- Closes the top of a sensor mast and carries the pan drive of a camera pod.
- Datum: the mast's top face. The mast is an aluminium tube, 139.7 mm outside and 114.3 inside, with six M6 threads, 14 mm deep, on a 127 mm circle.
- The drive hangs inside the tube. Its flange is 110 mm across and level with the datum. It has a centring spigot of 87.96 mm, 8 mm high, and six screw holes for M5 on a 97 mm circle, turned 30° from the mast's.
- The pod's floor turns 12 mm above the datum.
- A radar housing surrounds the mast with a gap of 1 mm; its top is 13 mm below the datum.
- Load: a 25 kg pod at 2.5 g, and 100 N m of drive torque.
- Rain, wind; 12 a year.

Only 12 mm lie between the mast and the turning pod, and everything has to fit in them. A plate of 9.53 mm leaves 2.5 mm of air, so no screw head may stand up: all twelve holes are countersunk, six for the M6 screws into the mast and six for the M5 screws that hold the drive underneath.

An 88 mm bore centres the drive on its spigot with 0.04 mm of play, so the screws need not locate it. That bore is finished by machining after the disc has been laser-cut. The M5 countersinks just break into the bore's upper edge, above the top of the spigot.

The disc is 230 mm across, far wider than the tube. Its rim overhangs the mast by 45 mm and drops the rain onto the radar's top, away from the 1 mm gap. The top is flat, though, and the bore has no rim, since the M5 countersinks leave no room for one: through bare metal joints, water that stays there would seep past the spigot and under the screw heads into the mast. Wind can also drive rain under the rim to the joint between cap and mast. So the drive's flange, the mast's top face and all twelve screw heads are bedded in neutral-cure silicone, which doesn't attack aluminium. The screws are tightened while it is wet, so that the metal still seats, and it is renewed whenever a joint has been opened. Above the spigot the bore can still hold 1.5 mm of water, which the drive's own shaft seal has to keep out.

Aluminium 6061-T6 holds the countersunk heads firmly, and 25 kg at 2.5 g, about 0.6 kN, is a light load for this plate.

The model, in build123d:

```python
"""Mast cap. z = 0 is the drive's output face, which carries the pod's floor; the mast's top face is at z = -12."""

from math import cos, radians, sin
from build123d import *

THICK = 9.53
CLEAR = {3: 3.4, 4: 4.5, 5: 5.5, 6: 6.6, 8: 9, 10: 11, 12: 13, 16: 16.5, 22: 22.5}
MAST_D = 139.7
MAST_BORE = 114.3
DRIVE_PILOT = 88
DRIVE_SEAT = -12
DRIVE_CIRCLE = 97
Z = Vector(0, 0, 1)
HOME = Location()
CUT = Mode.SUBTRACT


def spot(place, *point):
    """Where a point of that place lies."""
    return (place * Pos(*(point or (0, 0, 0)))).position


def way(place, direction=Z):
    """Where a direction of that place points."""
    return spot(place, *direction) - place.position


def ring(circle, count, start=0):
    """Points on a bolt circle."""
    return [(circle / 2 * cos(a := radians(start + 360 * k / count)), circle / 2 * sin(a)) for k in range(count)]


def above(place, points, z=0):
    """Screws or nuts that bear on height z of a place from above."""
    return [place * Pos(x, y, z) for x, y in points]


def each(frames, places):
    """Every place in every frame."""
    return [frame * p for frame in frames for p in places]


def disc(d, z0, z1, place=HOME, mode=Mode.ADD):
    with Locations(place * Pos(0, 0, (z0 + z1) / 2)):
        Cylinder(d / 2, abs(z1 - z0), mode=mode)


def turned(profile, place=HOME, mode=Mode.ADD):
    """Revolves a profile of (diameter, z) about z; a third number chamfers that corner."""
    points = []
    for k, (d, z, *edge) in enumerate(profile):
        corner = Vector(d / 2, z)
        near = [Vector(p[0] / 2, p[1]) for p in (profile[k - 1], profile[(k + 1) % len(profile)])]
        points += [corner + (p - corner).normalized() * edge[0] for p in near] if edge else [corner]
    with BuildSketch(Plane(place * Rot(90, 0, 0))) as section:
        Polygon(*points, align=None)
    revolve(section.sketch, Axis(place.position, way(place)), mode=mode)


def drill(screws, d, depth, frame=HOME):
    """Holes along screws, from under their heads; frame is where the open piece stands among them."""
    with Locations(*[frame.inverse() * p * Pos(0, 0, -depth / 2) for p in screws]):
        Cylinder(d / 2, depth, mode=CUT)


def countersink(screws, d, depth):
    """Holes for ISO 10642 screws."""
    head, hole = 2.24 * d, CLEAR[d]
    for screw in screws:
        turned([(0, 0), (head, 0), (hole, (hole - head) / 2), (hole, -depth), (0, -depth)], screw, CUT)


MOUNT_HOLES = ring(DRIVE_CIRCLE, 6)
WALL_TOP = DRIVE_SEAT + THICK
MOUNT_SCREWS = above(HOME, MOUNT_HOLES, WALL_TOP)


def drive_seat(place=HOME):
    """Cuts the pilot bore and countersunk holes of a wall that carries a drive; place is the drive's output face."""
    drill([place * Pos(0, 0, WALL_TOP)], DRIVE_PILOT, THICK)
    countersink(each([place], MOUNT_SCREWS), 5, THICK)


MAST_HOLES = ring((MAST_D + MAST_BORE) / 2, 6, 30)

# Fitted with neutral-cure silicone on the drive's flange, on the mast's top face and under all twelve screw heads
with BuildPart() as cap:
    disc(230, DRIVE_SEAT, WALL_TOP)
    drive_seat()
    countersink(above(HOME, MAST_HOLES, WALL_TOP), 6, THICK)

result = cap.part
```
